A thin ASA cover over an aircraft's hub is held down by four of these parts, which join the inside of its skirt to the hub's plate; nothing may show on the outside. Taking the line where the skirt's inner face passes the level of the plate's top as datum, the skirt is 0.75 mm thick and leans inward by 3° as it rises, and an M3 × 8 screw comes up through the 2 mm plate 9 mm inward of that line. The cover is taken off for service and may be tugged with 100 N, a quarter of it on each part, among vibration and spray mist; 1,200 a year are needed.

The skirt is too thin for a thread, and a screw through it would show. So I glue a solid block to its inside. ASA on ASA bonds well and expands at the same rate.

The block is 15 mm long, 20 mm wide and 12 mm high. Its outer end is cut at 3° to lie flat on the leaning skirt, which gives about 240 mm² of glue. A tug of 25 N then loads the bond with only 0.1 MPa.

The cover comes off for service, and a thread cut in plastic would wear. A 4 mm hole, 9 mm from the lower edge of the slanted end, takes an M3 insert from below. The screw reaches 6 mm into the block, the insert's full length. The hole runs right through, so a screw that comes up slightly long does no harm.

A sawn bar with one slanted cut and one drilled hole needs no mould, even at 1,200 a year.

The model, in build123d:

```python
"""Canopy foot. Glued inside the skirt with its slanted end, which meets the floor at x = 0."""

from math import radians, tan
from build123d import *

CANOPY_DRAFT = 3
FOOT_L = 15
FOOT_W = 20
FOOT_H = 12
FOOT_SCREW = 9
CANOPY_INSERT_D = 4
UP = (Align.CENTER, Align.CENTER, Align.MIN)

with BuildPart() as part:
    with BuildSketch(Plane.XZ):
        Polygon((0, 0), (-FOOT_H * tan(radians(CANOPY_DRAFT)), FOOT_H), (-FOOT_L, FOOT_H), (-FOOT_L, 0), align=None)
    extrude(amount=FOOT_W / 2, both=True)
    with Locations((-FOOT_SCREW, 0, 0)):
        Cylinder(CANOPY_INSERT_D / 2, FOOT_H, align=UP, mode=Mode.SUBTRACT)

result = part.part
```
